Background: an artificial finger has two segments. This piece is the metal root of the outer one. It turns on the middle joint, is moved by a link, and carries a plastic fingertip. All dimensions are from the joint's axis, with the finger straight.

- Joint: a 2.5 mm pin across two cheeks 6.0 mm apart. Two flanged bushes run on it: 4.1 mm outside, 1.5 mm long, flange 5.1 × 0.5 mm.
- Link: 1.5 mm thick, on the centre plane, eye radius 1.9 mm. Its 2 mm pin lies 3.55 mm behind the axis and 2.77 mm toward the back of the hand.
- Fingertip: starts 6.2 mm ahead, is about 12 mm across, and ends 29 to 39 mm ahead.
- Travel: up to 97° toward the palm.
- Load: 50 N on the pad, 33.8 mm ahead; the link then pushes with up to 570 N.
- The joint is in sight and gets splashed.
- 480 a year.

The link must sit on the centre plane, where the joint pin also passes. So the piece is a fork: 5.6 mm wide, with a 1.7 mm slot for the 1.5 mm link. That leaves two arms of 1.95 mm. Each has a bush seat with a 0.4 mm recess, so the flanges stand 0.1 mm proud and keep the arms off the cheeks.

The link pin, 5 mm long, sits in 1.65 mm of each arm: 570 / (2 × 1.65 × 2) = 86 MPa bearing pressure. Round the axis the outline is a 4.6 mm radius, with a small eye round the link pin.

Ahead of the slot the fork is solid and narrows to a tang, 5.6 × 4.6 mm, ending at 16 mm. A 2 mm cross pin at 9 mm secures the fingertip. Beside that hole the pad load gives about 65 MPa, well below the yield of 7075-T6. It is milled, and polished for its visible lugs. Polish alone does not withstand the splashes: bare 7075-T6 pits when wet, and fastest beside the bronze bushes and stainless pins. So after polishing the fork is clear anodised, about 0.01 mm thick, which dulls the shine a little and narrows the slot by only 0.01 mm. Bush seats and pin holes are masked, to keep their press fits; the bushes and both 2 mm pins are then set in retaining compound, which seals these bare holes. The link must turn on its pin, so there the compound goes only into the far arm's hole and round the pin's trailing end.

CAD program (CadQuery, mm):

```python
"""Finger fork, polished, then clear anodised with bush seats and pin holes masked."""

from math import cos, hypot, radians, sin
import cadquery as cq

PRESS = 0.01
DOWEL_D = 2 + PRESS
CUTTER_R = 1.5  # inside corners that a mill leaves
PIN_D = 2.5
PIVOT_BUSH = (PIN_D, 4.1, 1.5, 5.1, 0.5)
BUSH_SINK, BUSH_SINK_D = 0.4, 5.3
LINK_TIP_R = 4.5
LINK_TIP_ANGLE = 218
FORK_W, FORK_SLOT, FORK_R, FORK_EYE_R, FORK_NECK, TANG_H, TANG_END = 5.6, 1.7, 4.6, 2.1, 3.4, 4.6, 16
TIP_BASE = 6.2
TIP_PIN_Y = 9


def polar(r, angle, about=(0, 0)):
    return about[0] + r * cos(radians(angle)), about[1] + r * sin(radians(angle))


LINK_TIP = polar(LINK_TIP_R, LINK_TIP_ANGLE)

side = FORK_W / 2
plane = cq.Plane.named("YZ", (-side, 0, 0))

upper = [(0, FORK_NECK), (TIP_PIN_Y - 1, FORK_NECK), (TIP_PIN_Y + 0.6, TANG_H / 2), (TANG_END, TANG_H / 2)]
tang = (
    cq.Workplane(plane)
    .polyline(upper + [(y, -z) for y, z in upper[::-1]])
    .close()
    .extrude(FORK_W)
)
tang = tang.edges("|X").edges(">>Y[-2]").fillet(CUTTER_R)
tang = tang.edges("|X").edges(">Y").fillet(1)

fork = (
    tang
    .union(cq.Workplane(plane).circle(FORK_R).extrude(FORK_W))
    .union(cq.Workplane(plane).center(*LINK_TIP).circle(FORK_EYE_R).extrude(FORK_W))
)
fork = (
    fork.edges("|X")
    .filter(lambda e: abs(hypot(e.Center().y, e.Center().z) - FORK_R) < 1e-3)
    .fillet(CUTTER_R)
)

fork = fork.cut(cq.Workplane(plane).circle(PIVOT_BUSH[1] / 2).extrude(FORK_W))
fork = fork.cut(
    cq.Workplane(plane)
    .pushPoints([LINK_TIP, (TIP_PIN_Y, 0)])
    .circle((DOWEL_D - PRESS) / 2)
    .extrude(FORK_W)
)

fork = fork.cut(
    cq.Workplane("XY")
    .box(FORK_SLOT, TIP_BASE + 10, 20, centered=(True, False, True))
    .translate((0, -10, 0))
)
for x in (-side, side - BUSH_SINK):
    fork = fork.cut(cq.Workplane("YZ", origin=(x, 0, 0)).circle(BUSH_SINK_D / 2).extrude(BUSH_SINK))

result = fork
```
